Each rotor blade of a cargo drone pulls outward with 250 kN, and this piece passes that pull from a roller thrust bearing to the end of a fixed steel barrel. All parts lie on the blade's pitch axis. The bearing's fixed washer is 105 mm across, with its rollers on a circle of about 87 mm. The barrel's end has a 95 mm bore filled by a needle bearing, whose inner ring, about 80 mm across, turns and must not be touched; round it is a recess 110 mm in diameter and 4 mm deep. The hub has a 110 mm bore in line with that recess, and the barrel has no other means of centring in it. A 70 mm spindle turns through the middle. The space is greased, and 72 pieces a year are needed.

The pull enters on the rollers' circle and leaves through the barrel's end further out, so the ring is bent as well as squeezed. It is turned from quenched and tempered 42CrMo4, 14 mm thick. On the barrel's end, between the chamfers at 97 and 109 mm, the 250 kN gives about 130 MPa. The bending is worse. With the pull spread evenly over that face, and no help from the needle bearing's outer ring, the lever from the rollers' circle is 7.8 mm and the moment in the ring 250 kN x 7.8 mm / 2π = 310 N m. At the bore's edge that gives 6 x 310,000 / (14² x 37 x ln(54.9 / 37)), about 650 MPa. Bar of this diameter, bought quenched and tempered, yields at about 550 MPa, so a ring turned straight from it can yield there. The ring's section also tilts, by 650 x 37 / (206,000 x 7) = 0.017, or 0.17 mm over 10 mm of a roller's length. That would put the pull on the rollers' outer ends, and a harder steel is no stiffer. So the ring built here isn't fit for the pull, and no cure lies within its own room. Its 14 mm fill the space between the thrust bearing's washer and the needle bearing. The thrust bearing can't move toward the mast either, because on the lower rotor its nut stands only 2 mm from the blade's pitch horn.

The lead engineer must decide whether the barrel and the spindle are changed to make room. A collar on the ring's barrel side, 94.6 mm across and 19.5 mm long, would make the part inside 94.6 mm 33.5 mm thick. Even alone, that part brings the stress down to 6 x 310,000 / (33.5² x 37 x ln(47.3 / 37)), about 180 MPa, which the bought bar bears, and the tilt to 180 x 37 / (206,000 x 16.75) = 0.002. For this the needle bearing must sit 20 mm deeper in the barrel and as much further out on the spindle. That has its price:

- The barrel's wall just outside its flange, where the blade's bending is high, goes from about 16 mm to 10 mm, and in the grooves that clear the flange screws' heads from 13.5 mm to 7 mm.
- The spindle stays 70 mm thick for 20 mm more, where it now begins to thicken.
- The needle bearing stands 125 mm from the one at the barrel's outer end, centre to centre, instead of 145 mm, so the blade's bending loads both by up to 145 / 125 = 1.16 times as much.

The barrel's wall, the spindle and both bearings must be worked out for this first. Until the choice is made, the ring isn't to be made.

The outside is 109.8 mm. Four millimetres of it sit in the barrel's recess and the rest in the hub's bore, so the same surface centres one in the other.

A 3 mm lip round the bearing side locates the 105 mm washer with 0.1 mm of play. The 74 mm bore clears the spindle by 2 mm all round. On the barrel side the face is cut back by 1 mm out to 84 mm diameter, which keeps it off the needle bearing's turning inner ring.

The part in FreeCAD (millimetres):

```python
"""Thrust ring. Backs the thrust bearing's washer, on the barrel's end, and centres the barrel in the hub."""

import FreeCAD as App
import Part
from FreeCAD import Vector

LEAD = 0.5  # lead-in chamfer
PLAY = 0.05  # on the radius of the washer's seat
WIDE_PLAY = 0.2
BARREL_PILOT_D = 110
THRUST_BEARING = (70, 105, 27)
THRUST_RING_T = 14  # all the room there is, but too thin for the blade's pull
THRUST_RING_LIP = 3

bore, washer, outside = THRUST_BEARING[0] / 2 + 2, THRUST_BEARING[1] / 2 + PLAY, (BARREL_PILOT_D - WIDE_PLAY) / 2

# The half section (r, z), with a lead-in on each square outside corner but the relief's
section = [
    (bore, LEAD),
    (bore + LEAD, 0),
    (washer, 0),
    (washer, -THRUST_RING_LIP + LEAD),
    (washer + LEAD, -THRUST_RING_LIP),
    (outside - LEAD, -THRUST_RING_LIP),
    (outside, -THRUST_RING_LIP + LEAD),
    (outside, THRUST_RING_T - LEAD),
    (outside - LEAD, THRUST_RING_T),
    (bore + 5, THRUST_RING_T),
    (bore + 5, THRUST_RING_T - 1),
    (bore + LEAD, THRUST_RING_T - 1),
    (bore, THRUST_RING_T - 1 - LEAD),
]
points = [Vector(r, 0, z) for r, z in section]
profile = Part.Face(Part.makePolygon(points + points[:1]))
ring = profile.revolve(Vector(0, 0, 0), Vector(0, 0, 1), 360)

result = ring
Part.show(result)
```
